At the back of a small indoor robot, this cover fits round two wheels and a row of ports; it sees only handling, and 4,000 a year are needed. From the floor midway between the robot's front and rear wheels (y rearward, z up), it stands on a tray rim at z 26.3 that ends at y 92.3, over tray posts with 5.6 mm cups at (±44.4, 41), floor z 38, and (±35, 78), floor z 40, through which 2.6 mm thread-forming screws rise 6.2 mm, and meets the middle cover, z 51 high, at y 33.2, or y 47.7 near the middle; the rear wheels, 46 across, turn at y 60, z 23 from x ±51.5 outward on 9.6 mm sleeves, and tray wings close the space behind them except for 15 mm over the axle. Over a tray tongue, 58 wide and up to z 36.2, a board at z 37 has a jack 9 x 11 at x -15, USB mouths 8.1 x 3.4 at x -1.5 and 9.8, a switch at x 21.5, a button at x -25 and a lamp at x -8, and a pin socket, 20.8 x 5, reaches z 48 at (10.6, 76.6).

Wheels and ports both pierce this cover, and side openings would normally mean slides. I let them all run out at the lower edge instead, so the core forms them and the ABS moulding simply drops over wheels' sleeves and sockets.

The wheel wells have a radius of 24.6 mm, 1.6 mm outside the wheel, and their inner face stays at least 1.4 mm from it. A flap 14 mm wide and 1.3 mm thick at its lower edge, 1.9 mm at the top of the arch, hangs into the tray's 15 mm gap over each axle and closes the well.

The port notches leave 0.5 mm round jack and USB mouths, and their sides lean 3° because the mould's halves shut on each other there. The button gets a narrow notch, and the lamp shows through a step in the jack's.

The roof is sunk to z 51 inside a raised rim, with a slot of 22 x 5.6 mm over the pin socket. Walls are 1.8 mm, and the roof is thinned round the screw bosses to prevent sinks.

The part in build123d (millimetres):

```python
"""Tail shell."""

import math
from functools import cache
from build123d import *

WALL = 1.8
DRAFT, CORE_DRAFT = 1, 0.75  # degrees: on faces that show, and on bosses and ribs
SHUT_OFF = 3  # degrees: seams and notches along which the mould's halves shut on each other
SEAM = 0.3
PLAY = 0.2  # between mouldings that go into each other
LEAD_IN = 0.3
EDGE_R = 0.8
INSIDE_R = WALL / 2
SCREW_PILOT = 2
BOSS_D = 5.4
MOAT_D, MOAT_WALL = 7.8, 1.4  # the roof is thinned round a boss's root, so that no sink shows on the gloss
WHEEL_R = 23
WHEEL_X, AXLE_Y = 62, 60
RIM_Z = 26.3  # the tray's rim, on which the shell stands
DECK_Z = 51
TAIL_Y = 92.3
TAIL_ROWS = [(28, 51.7, 44, 41.6, DECK_Z), (96, 51.7, 44, 41.6, DECK_Z)]
SHOULDER = (49.7, 42, 55.2)  # raised over the rear wheels, on the tail's sides
TAIL_FACE_X, TAIL_FACE_Z, TAIL_CORNER_Y, TAIL_RIM_Y = 44, 50, 86, 82.5
REAR_SEAM = [(23.4, 47.7), (32.9, 33.2), (80, 33.2)]  # to the middle cover, at the height of DECK_Z
RAMP = [(41.6, 40, DECK_Z), (51.7, 40.5, 44), (51.6, 46.5, SHOULDER[0])]  # corners of the facet that leads up to a rear shoulder
RECESS_X, RECESS_Y = 40.4, 80.5
WELL_R, WELL_X, WELL_WALL = 24.6, 49.8, 1.3
WELL_FLAP = 14
HEADER_AT, HEADER_SLOT = (10.6, 76.6), (22, 5.6)
TAIL_SCREWS = [(44.4, 41, 38, 47), (35, 78, 40, 49.2)]
AXLE_NOTCH_R = 5.1
TONGUE_X, TONGUE_Z = 29, 36.2  # the tray's tongue under the ports: half width, and its top, which clears the USB sockets' flares
PORT_PLAY = 0.5
HEAD_Z0 = 75.2
BOARD_Z = 35.4
BOARD_T = 1.6
JACK_X = -15
JACK = (9, 14, 11)
USB_X = (-1.5, 9.8)
USB = (7.6, 5.6, 2.8)
USB_FLARE = (8.1, 0.6, 3.4)
BOOT_X, LAMP_X, PEEP = -25, -8, (1.4, 1.6)  # a pin reaches the boot button, and the charge lamp shows, each through a notch
SWITCH_X, SWITCH, SLIDER, SWITCH_TRAVEL = 21.5, (12.7, 6.6, 6.4), (3, 2.8, 3), 2.2
BOARD_TOP = BOARD_Z + BOARD_T
UP = (Align.CENTER, Align.CENTER, Align.MIN)


def tan(degrees):
    return math.tan(math.radians(degrees))


def both_sides(places):
    return [(side * x, y) for x, y, *_ in places for side in (1, -1)]


def whole(half):
    """A symmetric outline from its half."""
    return [*half, *[(-x, y) for x, y in half[::-1]]]


def level(z):
    return Plane.XY.offset(z)


def facet(point, normal, inset=0):
    """Plane of a flat face, its normal pointing out of the body, moved in by inset."""
    return Plane(point, z_dir=normal).offset(-inset)


def facet_through(a, b, c, inset=0):
    normal = (Vector(b) - Vector(a)).cross(Vector(c) - Vector(a))
    return facet(a, normal if normal.dot(Vector(a) - Vector(0, 0, RIM_Z)) > 0 else -normal, inset)


def post(d, root_z, tip_z, draft=CORE_DRAFT):
    """A round boss or cored hole on the z axis: d at its tip, wider toward its root."""
    with BuildPart() as solid:
        with BuildSketch(Plane.XZ):
            half = [(0, root_z), (d / 2 + abs(tip_z - root_z) * tan(draft), root_z), (d / 2, tip_z), (0, tip_z)]
            Polygon(*(half if tip_z > root_z else half[::-1]), align=None)
        revolve(axis=Axis.Z)
    return solid.part


def rib(x, y, root_z, tip_z, draft=CORE_DRAFT):
    """A rib or pocket on the z axis: x by y at its tip, wider toward its root."""
    grow = 2 * abs(tip_z - root_z) * tan(draft)
    with BuildPart() as solid:
        with BuildSketch(level(root_z)):
            Rectangle(x + grow, y + grow)
        extrude(amount=tip_z - root_z, taper=draft)
    return solid.part


def pilot(d, mouth_z, floor_z):
    """Cored hole for a thread-forming screw, with its lead-in."""
    way, mouth = math.copysign(1, floor_z - mouth_z), d / 2 + d * tan(CORE_DRAFT)
    with BuildPart() as solid:
        with BuildSketch(Plane.XZ):
            half = [(0, mouth_z), (mouth + LEAD_IN, mouth_z), (mouth, mouth_z + way * LEAD_IN), (mouth - abs(floor_z - mouth_z) * tan(CORE_DRAFT), floor_z), (0, floor_z)]
            Polygon(*(half if way > 0 else half[::-1]), align=None)
        revolve(axis=Axis.Z)
    return solid.part


def body_section(row, inset):
    y, side, shoulder, top_x, top_z = row
    with BuildSketch(Plane.XZ.offset(-y)) as section:
        Polygon(*whole([(side + shoulder * tan(DRAFT), 0), (side, shoulder), (top_x, top_z)]), align=None)
        if inset:
            offset(amount=-inset, kind=Kind.INTERSECTION)
    return section.sketch


def row_at(rows, y):
    a, b = rows
    return tuple(u + (v - u) * (y - a[0]) / (b[0] - a[0]) for u, v in zip(a, b))


def end_facets(rows, end_y, face_x, face_z, corner_y, top_y, inset):
    """The face, its top chamfer, the corner faces and the corner triangles that close the tail."""
    way = math.copysign(1, end_y)
    _, side, shoulder, _, _ = row_at(rows, corner_y)
    _, _, _, top_x, top_z = row_at(rows, top_y)
    face_y = end_y - way * (face_z - RIM_Z) * tan(DRAFT)
    planes = [facet((0, end_y, RIM_Z), (0, way, tan(DRAFT)), inset), facet_through((0, face_y, face_z), (1, face_y, face_z), (0, top_y, top_z), inset)]
    for s in (1, -1):
        face, top, corner = (s * face_x, face_y, face_z), (s * top_x, top_y, top_z), (s * side, corner_y, shoulder)
        planes += [facet_through(face, corner, (s * face_x, end_y, RIM_Z), inset), facet_through(face, top, corner, inset)]
    return planes


def behind_rear_seam(gap):
    """All that lies behind the rear seam; the seam leans back."""
    with BuildPart() as zone:
        with BuildSketch():
            Polygon(*whole([*REAR_SEAM, (REAR_SEAM[-1][0], TAIL_Y + 10)]), align=None)
            offset(amount=DECK_Z * tan(SHUT_OFF) - gap, kind=Kind.INTERSECTION)
        extrude(amount=HEAD_Z0, taper=SHUT_OFF)
    return zone.part


def ramp(side, inset):
    a, b, c = (Vector(side * x, y, z) for x, y, z in RAMP)
    return facet(a, (b - a).cross(c - a) * side, inset)


def tail_recess():
    with BuildPart() as recess:
        with Locations((0, RECESS_Y / 2)):
            add(rib(2 * RECESS_X, RECESS_Y, HEAD_Z0, DECK_Z, 3 * DRAFT))
        fillet([e for e in recess.edges() if e.center().Z < HEAD_Z0 - 1], INSIDE_R)
    return recess.part


def recess_lining(rear_chamfer, inset):
    """The recess with its walls, as the inside meets them: under the raised rim runs a groove with a round top."""
    top, edge = (Vector(x, 0, z) for x, z in (SHOULDER[1:], (TAIL_SHOULDER_ROWS[0][1], SHOULDER[0])))
    sides = [(facet((s * RECESS_X, 0, DECK_Z), (-s, 0, tan(3 * DRAFT)), inset), facet((s * top.X, 0, top.Z), (s * (top.Z - edge.Z), 0, edge.X - top.X), inset)) for s in (1, -1)]
    with BuildPart() as lining:
        with Locations((0, 0, DECK_Z - inset)):
            Box(2 * WHEEL_X, 2 * TAIL_Y, 10, align=UP)
        for wall, slope in [*sides, (facet((0, RECESS_Y, DECK_Z), (0, -1, tan(3 * DRAFT)), inset), rear_chamfer)]:
            with BuildPart(mode=Mode.SUBTRACT) as groove:
                Box(3 * TAIL_Y, 3 * TAIL_Y, HEAD_Z0, align=UP)
                split(bisect_by=wall, keep=Keep.BOTTOM)
                split(bisect_by=slope, keep=Keep.BOTTOM)
                fillet(groove.edges().group_by(Axis.Z)[-1], INSIDE_R)
        fillet([e for e in lining.edges().group_by(Axis.Z)[0] if abs(e.center().X) < SHOULDER[1] + 1 and -TAIL_Y + 1 < e.center().Y < TAIL_CORNER_Y], inset)
    return lining.part


TAIL_SHOULDER_ROWS = [(y, side - (SHOULDER[0] - shoulder) * tan(DRAFT), *SHOULDER) for y, side, shoulder, _, _ in TAIL_ROWS]


@cache
def tail_skin(inset=0):
    raised = TAIL_SHOULDER_ROWS
    ends = end_facets(raised, TAIL_Y, TAIL_FACE_X, TAIL_FACE_Z, TAIL_CORNER_Y, TAIL_RIM_Y, inset)
    with BuildPart() as front:  # carries the middle cover's section on to the shoulders
        extrude(body_section(TAIL_ROWS[0], inset), amount=AXLE_Y - TAIL_ROWS[0][0], dir=(0, 1, 0))
        fillet([e for e in front.edges().filter_by(Axis.Y) if e.center().Z > inset + 1], INSIDE_R if inset else 2 * EDGE_R)
    with BuildPart() as skin:
        extrude(body_section(raised[0], inset), amount=raised[1][0] - raised[0][0], dir=(0, 1, 0))
        for plane in [ramp(1, inset), ramp(-1, inset), *ends]:
            split(bisect_by=plane, keep=Keep.BOTTOM)
        fillet([e for e in skin.edges() if e.center().Z > inset + 1 and e.center().Y > TAIL_ROWS[0][0] + 1], INSIDE_R if inset else EDGE_R)
        add(front.part)
        add(recess_lining(ends[1], inset) if inset else tail_recess(), mode=Mode.SUBTRACT)
    return skin.part


def shell_bosses(screws):
    """The bosses that hang from a shell's roof into the cups of the tray's towers."""
    with BuildPart() as bosses:
        for x, y, seat_z, _ in screws:
            with Locations((x, y), (-x, y)):
                add(post(BOSS_D, HEAD_Z0 - 10, seat_z))
    return bosses.part


def moats(thin_skin, places, roof_z):
    """What is cored out of a roof round the roots of its bosses."""
    with BuildPart() as rings:
        with Locations(*both_sides(places)):
            add(post(MOAT_D, roof_z - 15, roof_z))
        add(thin_skin, mode=Mode.INTERSECT)
    return rings.part


def shell_pilots(screws):
    with BuildPart() as holes:
        for x, y, seat_z, top in screws:
            with Locations((x, y), (-x, y)):
                add(pilot(SCREW_PILOT, seat_z, top))
    return holes.part


def axle_notches(y):
    with BuildPart() as notches:
        with BuildSketch(Plane.YZ):
            with Locations((y, WHEEL_R)):
                Circle(AXLE_NOTCH_R + PLAY)
        extrude(amount=WHEEL_X, both=True)
    return notches.part


@cache
def tail_outside():
    with BuildPart() as outside:
        add(tail_skin())
        split(bisect_by=level(RIM_Z))
        add(behind_rear_seam(SEAM / 2), mode=Mode.INTERSECT)
    return outside.part


def wheel_well(side):
    """The round recess behind a rear wheel; it opens downward, so the core forms it."""
    with BuildPart() as well:
        with BuildSketch(Plane.YZ):
            with Locations((AXLE_Y, WHEEL_R)):
                Circle(WELL_R)
        extrude(amount=side * WHEEL_X)
        split(bisect_by=facet((side * WELL_X, 0, RIM_Z), (side, 0, -tan(CORE_DRAFT))))
    return well.part


def port_notches():
    """For the tray's tongue and for the ports over it. The lamp's notch is a step in the jack's"""
    ports = [(JACK_X, JACK[0], JACK[2]), *[(x, USB_FLARE[0], (USB[2] + USB_FLARE[2]) / 2) for x in USB_X], (SWITCH_X, SLIDER[0] + SWITCH_TRAVEL + 3, SWITCH[2] - 1)]
    peeps = [(BOOT_X, PEEP[0]), ((JACK_X + LAMP_X) / 2, LAMP_X - JACK_X + PEEP[0])]
    others = [(0, 2 * (TONGUE_X + PLAY), TONGUE_Z + PLAY), *[(x, width, BOARD_TOP + PEEP[1]) for x, width in peeps]]
    with BuildPart() as notches:
        for x, width, top in others + [(x, width + 2 * PORT_PLAY, BOARD_TOP + height + PORT_PLAY) for x, width, height in ports]:
            with Locations((x, TAIL_Y)):
                add(rib(width, 8, RIM_Z - 1, top, SHUT_OFF))
    return notches.part


@cache
def make_tail_shell():
    with BuildPart() as room:
        add(tail_skin(WALL))
        add(moats(tail_skin(MOAT_WALL), TAIL_SCREWS[:1], SHOULDER[-1]))
        with Locations(*both_sides(TAIL_SCREWS[1:])):  # the moats under the recess's flat floor
            add(post(MOAT_D, RIM_Z, DECK_Z - MOAT_WALL))
        with Locations((0, AXLE_Y, WHEEL_R)):  # the arches
            Cylinder(WELL_R, 2 * WHEEL_X, rotation=(0, 90, 0))
        with Locations(*both_sides([(WELL_X - WELL_WALL + WALL, AXLE_Y)])):  # flaps that close the tray's slots over the axle
            add(rib(2 * WALL, WELL_FLAP, HEAD_Z0 - 10, RIM_Z), mode=Mode.SUBTRACT)
        add(shell_bosses(TAIL_SCREWS), mode=Mode.SUBTRACT)
    with BuildPart() as shell:
        add(tail_outside())
        add(room.part, mode=Mode.SUBTRACT)
        add(shell_pilots(TAIL_SCREWS), mode=Mode.SUBTRACT)
        add([wheel_well(1), wheel_well(-1)], mode=Mode.SUBTRACT)
        add(axle_notches(AXLE_Y), mode=Mode.SUBTRACT)
        with Locations(HEADER_AT):
            add(rib(*HEADER_SLOT, DECK_Z - WALL - 1, DECK_Z + 0.5), mode=Mode.SUBTRACT)
        add(port_notches(), mode=Mode.SUBTRACT)
    return shell.part


result = make_tail_shell()
```
